Please design the long cover that closes one side of a machine base against powder and feet. There are two to a machine, 160 a year.

Measure x from the base's centre line and z from the floor. The end plates' inner faces are 1,225 mm apart. Their outline reaches x = 300 and z = 260, with the top corner cut off by 30 mm at 45 degrees, and the cover should follow it. Each end plate has two holes for M4 screws at x = 288, z = 133 and 207, reached only from outside.

A 16 mm thick upright plate travels the whole length at x = 179 to 195 and must stay free. Inside, moving cable brackets reach x = 280 and z = 240. The floor anchors need air above them, so stay over z = 80. It carries no working load beyond a knee or a dropped spanner.

One folded sheet can follow the end plates' outline and close the top up to the moving plate. I use 1.9 mm DC01, laser-cut, folded on the brake and painted yellow.

The top ends at x = 197 in an 11 mm lip turned down, 2 mm from the moving plate. The lip keeps that long edge straight. The outer wall ends at z = 95 in a 10 mm return, for the same reason.

Since the screws come from outside, each end has a tab 22 mm wide, folded in against the end plate. Two 5.4 mm holes in it take self-clinching M4 nuts, so nobody has to hold a nut inside. The wall is cut back 2.5 mm above and below each tab, so the fold does not tear. Beside the tabs the sheet stops 0.3 mm short of each end plate, which lets the tabs alone set the fit.

CAD program (CadQuery, mm):

```python
"""Side cover. x counts from its outer face, z from its top."""

import math

import cadquery as cq

T19 = 1.9
P10 = 9.53
CLINCH = {3: (4.2, 6.3, 1.5), 4: (5.4, 7.9, 2)}  # self-clinching nuts: hole, body, height
BASE_X = 300
BASE_Z1 = 260
BASE_CLIP = 30
SIDE_Z0 = 95
BEAM_L = 1206
BASE_IN = BEAM_L / 2 + P10
SLOT_OUT = 197
SIDE_SCREW_X, SIDE_SCREW_Z, SIDE_TAB = 288, (133, 207), (115, 220, 22)  # tab: from, to, width

inner, low = SLOT_OUT - BASE_X, SIDE_Z0 - BASE_Z1
z0, z1, width = SIDE_TAB[0] - BASE_Z1, SIDE_TAB[1] - BASE_Z1, SIDE_TAB[2]
root = BASE_IN - 3 * T19
clip_in = BASE_CLIP + T19 * math.tan(math.radians(22.5))  # clipped corner on the inner face

# folded sheet, inner radius one thickness
cover = (
    cq.Workplane("XZ", origin=(0, BASE_IN - 0.3, 0))
    .polyline([
        (inner, -11), (inner, 0), (-BASE_CLIP, 0), (0, -BASE_CLIP), (0, low), (-10, low),
        (-10, low + T19), (-T19, low + T19), (-T19, -clip_in), (-clip_in, -T19), (inner + T19, -T19), (inner + T19, -11),
    ])
    .close()
    .extrude(2 * (BASE_IN - 0.3))
    .edges("|Y").edges(">>Z[-2] or >>X[-2]").fillet(T19)
    .edges("|Y").edges(">Z or >X").fillet(2 * T19)
)

notch = (
    cq.Workplane("XY")
    .box(T19, BASE_IN - root, z1 - z0 + 5, centered=False)
    .translate((-T19, root, z0 - 2.5))
)

# right tab with its clinch nut holes
holes = (
    cq.Workplane("XZ", origin=(0, BASE_IN, 0))
    .pushPoints([(SIDE_SCREW_X - BASE_X, z - BASE_Z1) for z in SIDE_SCREW_Z])
    .circle(CLINCH[4][0] / 2)
    .extrude(T19)
)
tab = (
    cq.Workplane("XY", origin=(0, 0, z0))
    .polyline([
        (0, root), (0, BASE_IN), (-width, BASE_IN),
        (-width, BASE_IN - T19), (-T19, BASE_IN - T19), (-T19, root),
    ])
    .close()
    .extrude(z1 - z0)
    .edges("|Z").edges(">>X[-2] and >>Y[-2]").fillet(T19)
    .edges("|Z").edges(">X and >Y").fillet(2 * T19)
    .cut(holes)
)

result = (
    cover
    .cut(notch)
    .cut(notch.mirror("XZ"))
    .union(tab)
    .union(tab.mirror("XZ"))
)
```
